A desk abacus for young children needs a support at each end, 10,000 a year in all, that stands on the desk, holds four level rods and stops the 13.5 mm beads on two of them. Measured up from the desk, the two 2.8 mm zinc-plated steel wires lie at heights of 20.5 and 41.5 mm, and two bare 7.9 mm beech dowels at 13 and 49 mm, 21 mm behind; past the support's inner face the wires reach 10.8 mm and the dowels 10 mm, and no end may show or touch bottom. A child may pull the support off along the rods with 90 N, or pull any rod sideways at mid-span, which brings 45 N and up to 2,950 Nmm to its seat; the storage tray allows 70 mm of height, 50 mm of depth and 29 mm of thickness, and damp wiping is usual.

The rod heights are symmetric about 31 mm, so a block 62 mm high can be turned over and serve at either end. 

I make it of beech, crosscut from planed strip with the grain upright, which keeps the hole heights steady in damp air. A router drills all holes from the inner face and eases every edge to 1 mm. Oil protects the outside; the holes stay bare for glue.

The dowels are glued in 8 mm sockets. The wires are driven into 2.6 mm holes, whose 0.2 mm of squeeze grips them without glue. All holes are 11 mm deep with flat bottoms, so nothing touches bottom, and a 14 mm block keeps 3 mm of wood behind them. Mouths have a 0.3 mm lead-in. A 0.4 mm flute in the end grain of each socket lets out air and glue.

The 42 mm depth gives a steady foot. The sideways pull on the seats needs testing.

CAD program (FreeCAD, mm):

```python
"""End block. Inner face on z = 0, grain along x, which is upright; x = 0 lies 31 mm above the desk."""

import FreeCAD as App
import Part
from FreeCAD import Vector

BLOCK_H = 62
BLOCK_W = 42
BLOCK_T = 14
EDGE_R = 1
HOLE_DEPTH = 11  # blind holes with flat bottoms
LEAD_IN = 0.3  # chamfer at the mouth of each hole
SOCKET_D = 8
DOWEL_PITCH = 36
DOWEL_Y = 12.5
VENT_D, VENT_DEPTH = 3, 0.4  # a flute in the socket's wall lets air and surplus glue out
WIRE_PITCH = 21
WIRE_Y = -8.5
WIRE_HOLE_D = 2.6  # a drive fit: the beech gives, and grips as it does a nail
DOWEL_HOLES = [Vector(side * DOWEL_PITCH / 2, DOWEL_Y, 0) for side in (1, -1)]
WIRE_HOLES = [Vector(side * WIRE_PITCH / 2, WIRE_Y, 0) for side in (1, -1)]
VENT_PITCH = DOWEL_PITCH - SOCKET_D - 2 * VENT_DEPTH + VENT_D
VENTS = [Vector(side * VENT_PITCH / 2, DOWEL_Y, 0) for side in (1, -1)]
DOWN = Vector(0, 0, -1)

block = Part.makeBox(BLOCK_H, BLOCK_W, BLOCK_T, Vector(-BLOCK_H / 2, -BLOCK_W / 2, -BLOCK_T))
block = block.makeFillet(EDGE_R, block.Edges)
for holes, d in ((DOWEL_HOLES, SOCKET_D), (WIRE_HOLES, WIRE_HOLE_D)):
    for pos in holes:
        block = block.cut(Part.makeCylinder(d / 2, HOLE_DEPTH, pos, DOWN))
        block = block.cut(Part.makeCone(d / 2 + LEAD_IN, d / 2, LEAD_IN, pos, DOWN))
for pos in VENTS:
    block = block.cut(Part.makeCylinder(VENT_D / 2, HOLE_DEPTH, pos, DOWN))

result = block.removeSplitter()
Part.show(result)
```
